Needed: a fork for a swivelling caster wheel at one end of a 147 kg robot. Four a year.

Take as datum the point where the swivel axis meets the top of the fork, z up, with the wheel trailing toward -x.
- Above: the swivel stem, with a 12 mm spigot 5 mm long below a 17 mm collar. The collar rests on the fork.
- Wheel: 178 mm diameter, 44 mm wide, on an M8 bolt at x -30, z -108. A 6 mm spacer stands on each side of it, so the bolt clamps across 56 mm.
- Floor: z -197.

If the robot tips back, one caster may carry half its weight, 720 N, with 216 N sideways at the floor. The wheel must turn freely with dirt on it. Floors may be wet.

The side force governs: it bends the legs across their thin direction. As a cantilever, each leg sees 108 N x 108 mm = 11.7 N m, or 70 MPa on 40 x 5 mm. At the collar's edge the more loaded leg adds 675 N x 22 mm, so the crown sees about 160 MPa in bending. As the axle trails by 30 mm, that leg also twists the crown by 675 N x 30 mm = 20 N m, or 66 MPa in shear. Together they equal about 200 MPa in tension. S355 bears that.

So the fork is one strip of 5 mm plate, laser-cut and bent. Each shoulder has two bends, with a 30 degree slope between them, in place of one square corner. The crown's underside stays 14 mm above the tyre, room for dirt.

The legs stand 56 mm apart inside, so the bolt clamps spacers and bearings without springing them. They sweep back to the axle and narrow to 28 mm round it. The 12.2 mm stem hole and the 8.3 mm axle holes are drilled after bending, because bending error would put the axle out of square with the swivel. The stem's spigot fills the plate's thickness and is welded.

The model, in FreeCAD:

```python
"""Deck-side fork."""

import math
import FreeCAD as App
import Part
from FreeCAD import Vector

SIDES = (-1, 1)  # right, left
BEARINGS = {"608": (8, 22, 7, 12.5), "6001": (12, 28, 8, 17.1), "6002": (15, 32, 9, 20.4), "6804": (20, 32, 7, 23.8)}  # bore, outside, width, inner ring
BARREL_Z = 205
TRAIL = 30
DECK_CASTER_R = 89
FORK_T, FORK_GAP, FORK_R, FORK_SHOULDER, FORK_SLOPE, STEM_COLLAR = 5, 56, 6, 15, 30, 8
Y = Vector(0, 1, 0)
Z = Vector(0, 0, 1)


def outline(*corners):
    """A face through corners (x, y) or (x, y, radius)."""
    if sum(a[0] * b[1] - a[1] * b[0] for a, b in zip(corners, corners[1:] + corners[:1])) < 0:
        corners = corners[::-1]
    points = [Vector(c[0], c[1], 0) for c in corners]
    ends, edges = [], []
    for k, (corner, here) in enumerate(zip(corners, points)):
        back, on = (points[k - 1] - here).normalize(), (points[(k + 1) % len(points)] - here).normalize()
        radius, half = corner[2] if len(corner) > 2 else 0, back.getAngle(on) / 2
        reach = radius / math.tan(half)
        ends.append([here + back * reach, here + (back + on).normalize() * (radius * (1 / math.sin(half) - 1)), here + on * reach] if radius else [here])
    for here, then in zip(ends, ends[1:] + ends[:1]):
        if len(here) > 1:
            edges.append(Part.Arc(*here).toShape())
        if (here[-1] - then[0]).Length > 1e-6:
            edges.append(Part.makeLine(here[-1], then[0]))
    return Part.Face(Part.Wire(edges))


def bent_strip(path, thickness, radius):
    """The section of a strip that is bent along a centre line, with that inside radius; a point (x, y, radius) has its own."""
    points, radii = [Vector(p[0], p[1], 0) for p in path], [p[2] if len(p) > 2 else radius for p in path]
    runs = [(b - a).normalize() for a, b in zip(points, points[1:])]
    faces = []
    for side in SIDES:
        corners = []
        for here, inside, before, after in zip(points, radii, runs[:1] + runs, runs + runs[-1:]):
            turn = before.cross(after).z
            corner = here + Z.cross(before + after) * (side * thickness / 2 / (1 + before.dot(after)))
            corners.append((corner.x, corner.y, 0 if abs(turn) < 1e-9 else inside + thickness * (turn * side < 0)))
        faces.append(corners)
    return outline(*faces[0], *faces[1][::-1])


def bore(shape, d, point, direction, depth):
    return shape.cut(Part.makeCylinder(d / 2, depth, point, direction))


wheel_r = DECK_CASTER_R

axle, half, drop = wheel_r - BARREL_Z + STEM_COLLAR, (FORK_GAP + FORK_T) / 2, FORK_SHOULDER * math.tan(math.radians(FORK_SLOPE))
straight, leg = -FORK_T - drop - 12, [(-half, axle - 20), (-half, -FORK_T / 2 - drop), (FORK_SHOULDER - half, -FORK_T / 2)]

strip = bent_strip([*leg, *[(-y, z) for y, z in leg[::-1]]], FORK_T, FORK_R).extrude(Z * (4 * TRAIL))
strip.Placement = App.Placement(Vector(-2 * TRAIL, 0, 0), App.Rotation(Vector(1, 1, 1), 120))

side_view = outline((-20, 0), (-20, straight, 8), (-TRAIL - 19, axle - 15, 13), (-TRAIL + 9, axle - 15, 13), (20, straight - 4, 8), (20, 0)).extrude(Z * (2 * FORK_GAP))
side_view.Placement = App.Placement(Vector(0, FORK_GAP, 0), App.Rotation(Vector(1, 0, 0), 90))

fork = strip.common(side_view)
fork = bore(fork, BEARINGS["6001"][0] + 0.2, Vector(0, 0, 0), Vector(0, 0, -1), FORK_T)
fork = bore(fork, 8.3, Vector(-TRAIL, -FORK_GAP, axle), Y, 2 * FORK_GAP)

result = fork.removeSplitter()
Part.show(result)
```
